A field rover's electronics lie under this cover, which sheds rain, carries up to 20 kg of instruments spread over it, and comes off by hand for service without disturbing a mast. The body below measures 500 x 740 mm over its walls; washers in a seal hold the cover's underside 2 mm above a frame that leaves 373 x 687 mm open, from x = -223 to 149, with wiring 11 mm below the cover, and M4 threads at x = -200, 0 and 200 with y = ±356.1 and at x = ±236.1 with y = ±120 from the body's centre, x forward. The mast's foot, 70 mm in diameter, stands at x = 195, the mast's cables arch over the cover and run down behind the rear wall at about x = -271 and y = 25, and the heads of the wall screws begin 10.9 mm below the cover's underside; three are needed a year.

It is one sheet of 5052 aluminium, 1.9 mm thick, with four edges folded down and a powder coat. I size the thickness by sag: 200 N spread over the 373 x 687 mm opening bends it about 3 mm, well short of the wiring at 11 mm. A load on one point would sag more and needs a board under it.

The lips carry rain past the joint. They reach 12 mm below the top face, which stops 0.8 mm above the wall screws' heads, so a driver still reaches them with the lid on. They clear the walls by 1.5 mm all round. Their corners stay open, which saves welding thin aluminium.

A slot 73 mm wide runs from behind the mast's foot out through the front lip, with 1.5 mm of play. The lid is lifted over the walls and comes off while the mast stands: it goes back about 80 mm to clear the mast, then out sideways beneath the mast's cables. These hang 11 mm behind the rear lip, and the shortest run to the mast's head leaves them about 45 mm too short to be pushed back so far; those with plugs at the mast's head would have to be unplugged first, and the two aerials, whose leads plug in under the lid, unscrewed. So I have asked the cables' designer to make each 100 mm longer over the lid, about twice what is lacking, and to let the slack bow out behind the rear lip, clear of the instruments. The lid itself stays the same for it. Ten 4.5 mm holes match the frame.

The part in CadQuery (millimetres):

```python
"""Lid. Its top lies on Z = 0; four lips hang over the walls."""

import cadquery as cq

SKIN_T = 1.21
LID_T = 1.9
ANGLE = 25.4
CLEAR = {3: 3.4, 4: 4.5, 5: 5.5, 6: 6.6, 8: 9}  # clearance holes
BODY_L = 500
BODY_W = 740
FRAME_L, FRAME_W = BODY_L - 2 * SKIN_T, BODY_W - 2 * SKIN_T
GAUGE = ANGLE / 2  # heel of an angle to its row of screws
LID_SCREWS_X, LID_SCREWS_Y = [-200, 0, 200], [-120, 120]
LID_LIP, LID_PLAY = 12, 1.5
MAST_X = 195
SOCKET_FLANGE = 70
NOTCH_W = SOCKET_FLANGE + 2 * LID_PLAY  # the lid is notched round the mast's foot, and comes off without it


def bent_section(span, lip, t, plane):
    """The section of a sheet of thickness t, flat over the span, with a lip bent down at each end to an inside radius of t."""
    flat = span / 2
    inside, outside = flat + t, flat + 2 * t
    return (
        cq.Workplane(plane)
        .moveTo(-outside, -lip)
        .lineTo(-outside, -2 * t)
        .tangentArcPoint((-flat, 0), relative=False)
        .lineTo(flat, 0)
        .tangentArcPoint((outside, -2 * t), relative=False)
        .lineTo(outside, -lip)
        .lineTo(inside, -lip)
        .lineTo(inside, -2 * t)
        .tangentArcPoint((flat, -t), relative=False)
        .lineTo(-flat, -t)
        .tangentArcPoint((-inside, -2 * t), relative=False)
        .lineTo(-inside, -lip)
        .close()
    )


LID_BOLTS = [(x, s * (FRAME_W / 2 - GAUGE)) for x in LID_SCREWS_X for s in (-1, 1)] + [(s * (FRAME_L / 2 - GAUGE), y) for y in LID_SCREWS_Y for s in (-1, 1)]
LID_FLAT = (BODY_L + 2 * LID_PLAY - 2 * LID_T, BODY_W + 2 * LID_PLAY - 2 * LID_T)  # between the bends


def mast_notch(width):
    """From behind the mast's foot out to the front."""
    return cq.Workplane("XY").center(BODY_L / 2, 0).slot2D(2 * (BODY_L / 2 - MAST_X) + width, width)


flat_l, flat_w = LID_FLAT
lid = bent_section(flat_l, LID_LIP, LID_T, "XZ").extrude(flat_w / 2 - LID_T, both=True)
lid = lid.union(bent_section(flat_w, LID_LIP, LID_T, "YZ").extrude(flat_l / 2 - LID_T, both=True))
lid = lid.cut(cq.Workplane("XY").pushPoints(LID_BOLTS).circle(CLEAR[4] / 2).extrude(-LID_T))
lid = lid.cut(mast_notch(NOTCH_W).extrude(LID_LIP, both=True))

result = lid
```
